Design the lower cup of a lamp's shoulder joint. Datum: the pivot axis and the joint's middle plane.

- An equal cup, 62 mm across, faces it, with a friction ring (0.32) between: 20 degree cones, 58.2 mm across at the plane, 55.6 at 3.5 mm from it, bore 47.
- An M8 bolt pulls with 670 N. Its 20.4 mm head sits 11.5 mm from the plane; its 8 mm square neck must not turn.
- A steel pin, 12.95 x 27 mm, lies 22.5 mm beside the pivot and 5 mm from the plane. Its shoulder is 66 mm out. An M4 set screw enters it 13 mm from the shoulder, from the pivot's side.
- The cord enters through an M10 x 1 grip; its wires circle the bolt within 13 mm.
- An M4 x 6 earth screw goes inside.

Hold 15 N m; stop at 240 degrees. 3,000 a year.

A hollow cup with a side socket and an angled cord entry suits casting, and 3,000 a year pays for a die. I cast it in aluminium A380 with 1.5 to 2 degrees of draft, and machine only the pin's seat and the threads.

In a 20 degree cone close to the rim, 670 N hold 0.32 × 670 × 0.0283 / sin 20° = 17.7 N m. The rims stay 0.8 mm off the middle plane, so the joint can close as the ring wears. The partner's socket, which starts 31.7 mm from the pivot, must then still swing past the gate's pad. So I centre the pad at y = 0, where it stays within 31.4 mm of the pivot. At y = -7 it would have a corner 32.8 mm out, and the socket would rub on it once the joint had closed by 0.5 of its 1.6 mm.

A square hole of 8.3 mm in a thickened hub keys the bolt. The pin's seat is reamed to 13 mm, with 2 mm of wall round it. A heel under the socket meets its partner's at 240 degrees.

The cord grip screws into the flank at 55 degrees to the socket, where I leave the wall thick for its thread. The earth screw has a boss 19 mm from the pivot, inside the ring's bore.

CAD program (FreeCAD, mm):

```python
"""Base half."""

from math import acos, atan2, cos, degrees, radians, sin, sqrt, tan

import FreeCAD as App
import Part
from FreeCAD import Vector

SEAT_D = 13
PIN_D = 12.95
SEAT_SPARE = 2
REAM_STOCK = 0.5
LOCK_D, LOCK_L, LOCK_AT, DIMPLE = 4, 4, 13, 0.9  # a set screw in a blind dimple lines each pin up, locks it and carries the earth across
BASE_PIN_L = 27
LARGE_R, SOCKET_R = 31, 8.5
REACH = 66
SOCKET_Z, RIM_Z, EDGE, FLARE, BLEND, DRAFT = 5, 0.8, 4, 5, 12, 2
DISH_R, DISH_DEPTH, SQUARE, SWING_ROOM = 12, 2, 8.3, 0.7
CUP_TOP = SOCKET_Z + SOCKET_R
DISH_Z = CUP_TOP - DISH_DEPTH
CONE = 20
RIM = 2.2
RING_HALF = 3.5
HUB_R, HUB_Z, ROOF = 8, 6, 3.5
OPEN_STOP, HEEL_L, HEEL_Z = 240, 10, 3  # two halves open so far, until the heels under their sockets meet
FOLD_STOP, FOLD_ROOM = 4, 30
CORED_D, SLIDE_DRAFT, THROAT, THROAT_ROUND = 12.4, 1.5, 2.7, 3
THROAT_WALL = 6.5  # the rim runs whole into the heel, and the wires' way blends into the cup
ENTRY_X, ENTRY_ANGLE, GRIP_THREAD, GRIP_OUT = 29, 55, 10, 4.6  # the cord grip is screwed home in the base half's flank
ENTRY_WALL = 6.5
ENTRY_DEPTH = 14
ENTRY_TAP = 11
EARTH_Y, EARTH_Z, EARTH_BOSS_D, EARTH_DEPTH, EARTH_TAP = 19, 2.6, 8, 7.6, 6.4  # the arm's earth screw, inside the base half
GATE_PAD, GATE_SIZE = (-LARGE_R - 0.2, 0, SOCKET_Z), (6, 2)  # at y = 0 its corners stay clear of the other half's socket
FINE_PITCH = 1
STUD_D = 4

Z = Vector(0, 0, 1)


def tangent(angle):
    return tan(radians(angle))


def polar(length, angle):
    return Vector(length * cos(radians(angle)), length * sin(radians(angle)), 0)


def turned(profile, place=App.Placement()):
    """A body of revolution about z, from the (diameter, z) corners of its section."""
    corners = [Vector(d / 2, 0, z) for d, z in profile]
    body = Part.Face(Part.makePolygon(corners + corners[:1])).revolve(Vector(), Z, 360)
    body.Placement = place
    return body


def rounded(centre, width, height, radius):
    """A rectangle with rounded corners."""
    x, y = width / 2 - radius, height / 2 - radius
    corners = [
        [centre + Vector(i * x, j * y, 0) + polar(radius, angle + turn) for turn in (0, 45, 90)]
        for i, j, angle in ((1, 1, 0), (-1, 1, 90), (-1, -1, 180), (1, -1, 270))
    ]
    edges = []
    for i, corner in enumerate(corners):
        edges.append(Part.LineSegment(corners[i - 1][2], corner[0]).toShape())
        edges.append(Part.Arc(*corner).toShape())
    return Part.Wire(edges)


def drafted(origin, width, height, radius, rise, draft):
    """A block with rounded corners that widens by the draft from its origin to its far end."""
    grow = abs(rise) * tangent(draft)
    near = rounded(Vector(*origin), width, height, radius)
    far = rounded(Vector(*origin) + Z * rise, width + 2 * grow, height + 2 * grow, radius + grow)
    return Part.makeLoft([near, far], True)


def half_outline(r, reach, rise):
    """The plan of a cup and its socket, at the angle rise round the socket's section."""
    sag = 1 - cos(radians(rise))
    cup = r - EDGE * sag**1.5 - SOCKET_R * sin(radians(rise)) * tangent(DRAFT)
    blend = BLEND + r - cup
    outer = Vector(reach, -r + SOCKET_R * sag, 0)
    inner = Vector(reach, -r + SOCKET_R * (2 - sag), 0)
    flank = polar(cup, degrees(atan2(outer.y, outer.x) - acos(cup / outer.Length)))
    flare = FLARE + EDGE * sag
    along = polar(1, 180 - flare)
    beside = inner + polar(blend, 90 - flare)
    run = -beside.dot(along) - sqrt(beside.dot(along) ** 2 - beside.Length**2 + (cup + blend) ** 2)
    centre = beside + along * run
    root = centre * (cup / (cup + blend))
    bend = inner + along * run
    middle = centre + (bend + root - centre * 2).normalize() * blend
    # both sides run 1 mm past the mouth, which is then cut flat
    outer = outer + (outer - flank).normalize()
    inner = inner - along
    outline = Part.Wire(
        Part.makePolygon([flank, outer, inner, bend]).Edges
        + [Part.Arc(bend, middle, root).toShape(), Part.Arc(root, Vector(-cup, 0, 0), flank).toShape()]
    )
    return outline.translated(Z * (SOCKET_Z + SOCKET_R * sin(radians(rise))))


def cone_d(r, z):
    return 2 * (r - RIM - (z - RIM_Z) * tangent(CONE))


def swing_outline(r, start, end, z):
    """The plan, at height z, of the room outside the cup between two angles."""
    inset = z * tangent(DRAFT)
    inner = r + SWING_ROOM - 0.3 + inset
    root = sqrt(inner**2 - inset**2)
    first, last = polar(inset, start + 90), polar(inset, end - 90)
    a, b = polar(root, start) + first, polar(r + HEEL_L, start) + first
    c, d = polar(r + HEEL_L, end) + last, polar(root, end) + last
    middle = polar(inner, (start + end) / 2)
    outline = Part.Wire(Part.makePolygon([a, b, c, d]).Edges + [Part.Arc(d, middle, a).toShape()])
    return outline.translated(Z * z)


def throat_outline(inset, z):
    """The plan, at height z, of the wires' way through the cup's wall, drawn in by the inset."""
    low, high = THROAT_WALL - LARGE_R, -0.3 * LARGE_R
    r, radius = LARGE_R + THROAT - inset, THROAT_ROUND - inset
    # the slanting side
    dx, dy = 0.7 * LARGE_R - LARGE_R / 5, high - low
    shift = inset * sqrt(dx**2 + dy**2) / dy
    a = Vector(LARGE_R / 5 + inset * dx / dy + shift, low + inset, 0)
    b = Vector(0.7 * LARGE_R - inset * dx / dy + shift, high - inset, 0)
    # the rounds at the outer corners
    reach = LARGE_R + THROAT - THROAT_ROUND
    near = Vector(sqrt(reach**2 - (low + THROAT_ROUND) ** 2), low + THROAT_ROUND, 0)
    far = Vector(sqrt(reach**2 - (high - THROAT_ROUND) ** 2), high - THROAT_ROUND, 0)
    near_angle, far_angle = degrees(atan2(near.y, near.x)), degrees(atan2(far.y, far.x))
    near_round = [near + polar(radius, angle) for angle in (-90, (near_angle - 90) / 2, near_angle)]
    far_round = [far + polar(radius, angle) for angle in (far_angle, (far_angle + 90) / 2, 90)]
    outline = Part.Wire([
        Part.LineSegment(a, near_round[0]).toShape(),
        Part.Arc(*near_round).toShape(),
        Part.Arc(near_round[2], polar(r, (near_angle + far_angle) / 2), far_round[0]).toShape(),
        Part.Arc(*far_round).toShape(),
        Part.LineSegment(far_round[2], b).toShape(),
        Part.LineSegment(b, a).toShape(),
    ])
    return outline.translated(Z * z)


def point(d):
    return d / 2 / tangent(59)


def drilled(d, depth, reamed=0):
    step = [(d - reamed, -depth)] if reamed else []
    return [(0, 0), (d, 0), (d, -depth), *step, (0, -depth - point(d - reamed))]


# The mouth of the socket; z points out of it.
MOUTH = App.Placement(Vector(REACH, SOCKET_R - LARGE_R, SOCKET_Z), App.Rotation(Z, Vector(1, 0, 0)))
CORD_ENTRY = App.Placement(Vector(ENTRY_X, -LARGE_R, SOCKET_Z), App.Rotation(Z, polar(1, -ENTRY_ANGLE)))
EARTH_SEAT = App.Placement(Vector(0, EARTH_Y, EARTH_Z), App.Rotation(Vector(1, 0, 0), 180))

# The outside of the cup and its socket, with the heel
outside = Part.makeLoft([half_outline(LARGE_R, REACH, rise) for rise in range(0, 85, 12)], True, False, False, 8)
heel = drafted(
    (LARGE_R / 2 - 0.5 + HEEL_L / 2, 0.2 - LARGE_R + SOCKET_R / 2, SOCKET_Z - 1),
    HEEL_L, SOCKET_R, 0.5, -(SOCKET_Z - 1 + HEEL_Z), -DRAFT)
part = outside.fuse(outside.mirror(Vector(0, 0, SOCKET_Z), Z))
part = part.cut(Part.makeBox(10, 2 * LARGE_R, 4 * SOCKET_R, Vector(REACH, -1.5 * LARGE_R, SOCKET_Z - 2 * SOCKET_R)))
part = part.fuse(heel)

# The dish under the bolt's head, with the square hole for its neck
rim = 2 * (LARGE_R - EDGE - 0.5)
part = part.cut(turned([(0, DISH_Z), (2 * DISH_R, DISH_Z), (rim, CUP_TOP), (rim, CUP_TOP + 1), (0, CUP_TOP + 1)]))
part = part.cut(drafted((0, 0, HUB_Z), SQUARE, SQUARE, 0.8, DISH_Z - HUB_Z + 1, DRAFT))

# The hollow of the cup with its cone seat and hub, and the room for the other half to swing
swing, wall, roof = 2 * (LARGE_R + SWING_ROOM), cone_d(LARGE_R, RING_HALF + 0.5), DISH_Z - ROOF
hollow = turned([
    (0, -SOCKET_R), (swing + 1, -SOCKET_R), (swing, RIM_Z), (cone_d(LARGE_R, RIM_Z), RIM_Z), (wall, RING_HALF + 0.5),
    (wall - 0.8, roof + DISH_DEPTH), (2 * DISH_R, roof), (2 * HUB_R + 0.6, roof), (2 * HUB_R, HUB_Z), (0, HUB_Z)],
    App.Placement(Vector(), App.Rotation(Z, -30)))  # the seam falls in the throat
part = part.cut(hollow.makeFillet(
    1.2, [e for e in hollow.Edges if isinstance(e.Curve, Part.Circle) and e.Curve.Center.z > HUB_Z + 1]))
for start, end in ((-90, OPEN_STOP / 2 - 180), (FOLD_STOP / 2, FOLD_ROOM)):
    # up to the parting, so that the halves can close as the ring seats and wears
    part = part.cut(Part.makeLoft([swing_outline(LARGE_R, start, end, z) for z in (-SOCKET_Z, SOCKET_Z)], True))
height = SOCKET_Z + CUP_TOP - ROOF - 1.2
part = part.cut(Part.makeLoft(
    [throat_outline(0, 1 - SOCKET_Z), throat_outline(height * tangent(DRAFT), 1 - SOCKET_Z + height)], True))

# The cored way from the socket's mouth into the cup. A flat on it leaves a thick wall for the cord grip's thread.
length = REACH - 0.7 * LARGE_R
cored = turned([(0, 0), (CORED_D, 0), (CORED_D - 2 * length * tangent(SLIDE_DRAFT), -length), (0, -length)], MOUTH)
flat = Part.makeBox(LARGE_R, ENTRY_WALL, 2 * SOCKET_R, Vector(-LARGE_R, -ENTRY_WALL, -SOCKET_R))
flat.rotate(Vector(), Z, -SLIDE_DRAFT)
flat.translate(Vector(REACH - BASE_PIN_L - SEAT_SPARE - 2, ENTRY_WALL - LARGE_R, SOCKET_Z))
part = part.cut(cored.cut(flat))

# Reamed for its pin and tapped for the lock screw
part = part.cut(turned(drilled(SEAT_D, BASE_PIN_L + SEAT_SPARE, REAM_STOCK), MOUTH))
lock_y = SOCKET_R - LARGE_R + PIN_D / 2 - DIMPLE + LOCK_L
part = part.cut(Part.makeCylinder(
    LOCK_D / 2, 2 * LOCK_L, Vector(REACH - LOCK_AT, lock_y - LOCK_L, SOCKET_Z), Vector(0, 1, 0)))

# The boss for the earth screw, and the pad on the rim where the gate is trimmed off
foot, height = EARTH_BOSS_D / 2 + 0.4, DISH_Z - EARTH_Z - 1
low, high = Vector(foot, 0, height - 3.5), Vector(foot + 2.5, 0, height - 1)
sag = 2.7 - sqrt(2.7**2 - ((high - low).Length / 2) ** 2)
middle = (low + high) * 0.5 + Vector(-1, 0, 1).normalize() * sag
section = Part.Wire(
    Part.makePolygon([
        high,
        Vector(foot + 2.5, 0, height),
        Vector(0, 0, height),
        Vector(0, 0, 0),
        Vector(EARTH_BOSS_D / 2, 0, 0),
        low,
    ]).Edges
    + [Part.Arc(low, middle, high).toShape()]
)
boss = Part.Face(section).revolve(Vector(), Z, 360)
boss.translate(Vector(0, EARTH_Y, EARTH_Z))
pad = Part.makeBox(2.5, *GATE_SIZE, Vector(*GATE_PAD) - Vector(0, GATE_SIZE[0] / 2, GATE_SIZE[1] / 2))
part = part.fuse(boss).fuse(pad)

for place, d, pitch, depth, tapped, clear in (
        (CORD_ENTRY, GRIP_THREAD, FINE_PITCH, ENTRY_DEPTH, ENTRY_TAP, GRIP_OUT), (EARTH_SEAT, STUD_D, 0.7, EARTH_DEPTH, EARTH_TAP, 0)):
    part = part.cut(turned(drilled(d - pitch, depth), place))
    part = part.cut(turned([(0, clear), (d, clear), (d, -tapped), (0, -tapped)], place))  # M10 x 1 for the cord grip, M4 for the earth

result = part.removeSplitter()
Part.show(result)
```
